Two of these parts hold a robot's battery down on its tray. The datum is the tray's upper face, under the battery's middle.

- Battery: 6.2 kg, 170 mm long in the strap's direction and 130 mm high, with a plastic case.
- A foam pad, 150 mm long in the strap's direction and 2 mm thick when squeezed, lies on top of the battery.
- M5 threads lie under the tray, 101 mm either side of the middle. Screws go in from above.
- On top of the battery, plugs stand 17 mm from the part's centreline on one side.
- Load: jolts of 3 g in any direction, shared by the two. Only the push across the straps goes to the tray, whose edges turn up 23 mm there, 0.3 mm clear of the battery.
- The battery must come out upward, with a hex key as the only tool.
- Dry, inside a closed hull. 200 a year.

A jolt lifts the battery with 6.2 x 9.81 x 3 = 182 N, so each strap holds 91 N and each foot 46 N. The top is the weak place: spread over the pad's 150 mm, the load bends it with up to 91 / 2 x (170 / 2 - 150 / 4) = 2,160 Nmm. In a strip 30 mm wide and 2 mm thick that is 108 MPa, 56% of the yield point of 5052-H32, 193 MPa.

So the strap is one laser-cut strip with four folds, shaped like a hat. Inside it is 170.6 mm wide, 0.3 mm clear of the battery at each end, and the legs keep it from sliding along the strap. Across the strap, the tray's edges do. Inside height is 132 mm: the battery plus the squeezed pad, so the feet reach the tray just as the foam is tight.

The width of 30 mm leaves 2 mm to the plugs. Each foot has one 5.5 mm hole. Two screws free the strap, and the battery lifts out.

CAD program (build123d, mm):

```python
"""Battery strap."""

from build123d import *

def pair(spacing, middle=0):
    return (middle + spacing / 2, middle - spacing / 2)


CLEAR = {3: 3.4, 4: 4.5, 5: 5.5, 6: 6.6, 8: 9, 10: 11}  # ISO 273 medium
sheet, bend_r = 2, 2
battery = (260, 170, 130)  # 48 V 20 Ah
strap_w = 30
strap_screw_y = 101
strap_foot = 111
pad_fitted = 2
strap_y, strap_h = battery[1] / 2 + 0.3, battery[2] + pad_fitted
strap_line = [(-strap_foot, 0), (-strap_y, 0), (-strap_y, strap_h), (strap_y, strap_h), (strap_y, 0), (strap_foot, 0)]


def rod(d, z0, z1, at=(0, 0), mode=Mode.ADD):
    with Locations((*at, (z0 + z1) / 2)):
        Cylinder(d / 2, abs(z1 - z0), mode=mode)


def bore(d, z0, z1, at=(0, 0)):
    rod(d, z0, z1, at, Mode.SUBTRACT)


def folded(line, plane, t=sheet, r=bend_r):
    """The section of a folded sheet whose one face follows the line; the sheet lies to its left."""
    points = [Vector(p) for p in line]
    ways = [(b - a).normalized() for a, b in zip(points, points[1:])]
    lefts = [Vector(-w.Y, w.X) for w in ways]
    far = [p + (a + b) * (t / (1 + a.dot(b))) for p, a, b in zip(points, lefts[:1] + lefts, lefts + lefts[-1:])]
    with BuildSketch() as s:
        Polygon(*points, *reversed(far), align=None)
        for p, q, a, b in zip(points[1:], far[1:], ways, ways[1:]):
            outer, inner = (p, q) if a.cross(b).Z > 0 else (q, p)
            fillet(s.vertices().sort_by_distance(inner)[0], r)
            fillet(s.vertices().sort_by_distance(outer)[0], r + t)
    return plane * s.sketch


with BuildPart() as p:
    extrude(folded(strap_line, Plane.YZ), strap_w / 2, both=True)
    for y in pair(2 * strap_screw_y):
        bore(CLEAR[5], 0, sheet, (0, y))

result = p.part
```
